Design the gear that sits on a servo motor's shaft and drives the vertical axis of a robot through an 82-tooth wheel of module 2, 20 mm wide, on an axis 104 mm away. The shaft is 22 mm thick with a 6 mm key and runs 47 mm from its shoulder to its end, where an end washer and screw hold the gear; the wheel's teeth lie from 26 to 46 mm from that shoulder. It turns at up to 2,830 rpm in grease, reverses constantly and passes 10 N m at peak, with little play allowed. One goes into each robot, 300 a year.

The centre distance settles the teeth: 2 × 104 / 2 − 82 = 22. At peak the tooth force is 10 / 0.022 = 455 N, which is light for module 2. Wear, not strength, is the concern, since worn teeth become play in the axis. I use 16MnCr5, hobbed and case hardened, with the bore ground afterwards so that the teeth run true. The teeth are thinned by 0.1 mm for backlash.

They are 22 mm wide and cover the wheel with 2 mm to spare at the shaft's end. A hub of 36 mm diameter fills the 26 mm back to the shoulder. It is slimmer than the 39 mm root circle, so the hob runs out freely.

The gear is 48 mm long and stands 1 mm past the shaft's end. The washer therefore presses on the gear and clamps it against the shoulder. Between the keyway's corners and the tooth root 5.4 mm of steel remain.

CAD program (CadQuery, mm):

```python
"""Pinion. z = 0 is the motor's mounting face; the shaft's shoulder, where the gear starts, lies at z = 10, and the shaft's end at z = 57."""

import math
import cadquery as cq

EDGE = 0.5  # lead-in chamfers
MODULE = 2
PINION_Z = 22
GEAR_W = 20
BACKLASH = 0.1

# the motor's shaft
SHAFT = 22
REACH = 57
KEY = 6
KEYWAY = SHAFT / 2 + 2.8  # from the axis to the floor of the hub's keyway, DIN 6885

START = 10
PINION_END = REACH + 1
SHOULDER = PINION_END - GEAR_W - 2
HUB = 36


def polar(r, angle):
    return r * math.cos(math.radians(angle)), r * math.sin(math.radians(angle))


def involute(module, teeth, backlash):
    """One tooth of 20 degrees: radius and half the tooth's angle there, from the root circle to the tip."""
    pitch = module * teeth / 2
    base, root = pitch * math.cos(math.radians(20)), pitch - 1.25 * module

    def roll(r):
        a = math.acos(min(base / r, 1))
        return math.degrees(math.tan(a) - a)

    def half(r):
        return math.degrees((math.pi * module / 2 - backlash) / 2 / pitch) + roll(pitch) - roll(r)

    return [(r, half(r)) for r in (root + (2.25 * module) * k / 6 for k in range(7))]


def gear_outline(module, teeth, backlash, z):
    flank = involute(module, teeth, backlash)
    outline = cq.Workplane("XY", origin=(0, 0, z))
    for k in range(teeth):
        turn = 360 * k / teeth
        rising = [polar(r, turn - half) for r, half in flank]
        falling = [polar(r, turn + half) for r, half in reversed(flank)]
        outline = outline.lineTo(*rising[0]) if k else outline.moveTo(*rising[0])
        outline = (
            outline.spline(rising[1:], includeCurrent=True)
            .lineTo(*falling[0])
            .spline(falling[1:], includeCurrent=True)
        )
    return outline.close()


def spun(points):
    """The solid that an outline of radii and heights sweeps about z."""
    return cq.Workplane("XZ").polyline(points).close().revolve(360, (0, 0), (0, 1))


hub = (
    cq.Workplane("XY", origin=(0, 0, START))
    .circle(HUB / 2)
    .extrude(SHOULDER - START)
    .faces("<Z")
    .edges()
    .chamfer(EDGE)
)

# the teeth, with both ends of their tips chamfered
tip = MODULE * (PINION_Z + 2) / 2
tip_chamfers = spun([
    (0, SHOULDER),
    (tip - EDGE, SHOULDER),
    (tip + 1, SHOULDER + EDGE + 1),
    (tip + 1, PINION_END - EDGE - 1),
    (tip - EDGE, PINION_END),
    (0, PINION_END),
])
gear = (
    gear_outline(MODULE, PINION_Z, BACKLASH, SHOULDER)
    .extrude(PINION_END - SHOULDER)
    .intersect(tip_chamfers)
)

bore = spun([
    (0, START),
    (SHAFT / 2 + EDGE, START),
    (SHAFT / 2, START + EDGE),
    (SHAFT / 2, PINION_END - EDGE),
    (SHAFT / 2 + EDGE, PINION_END),
    (0, PINION_END),
])
keyway = cq.Workplane("XY", origin=(0, 0, START)).box(
    KEYWAY, KEY, PINION_END - START, centered=(False, True, False)
)

result = hub.union(gear).cut(bore).cut(keyway)
```
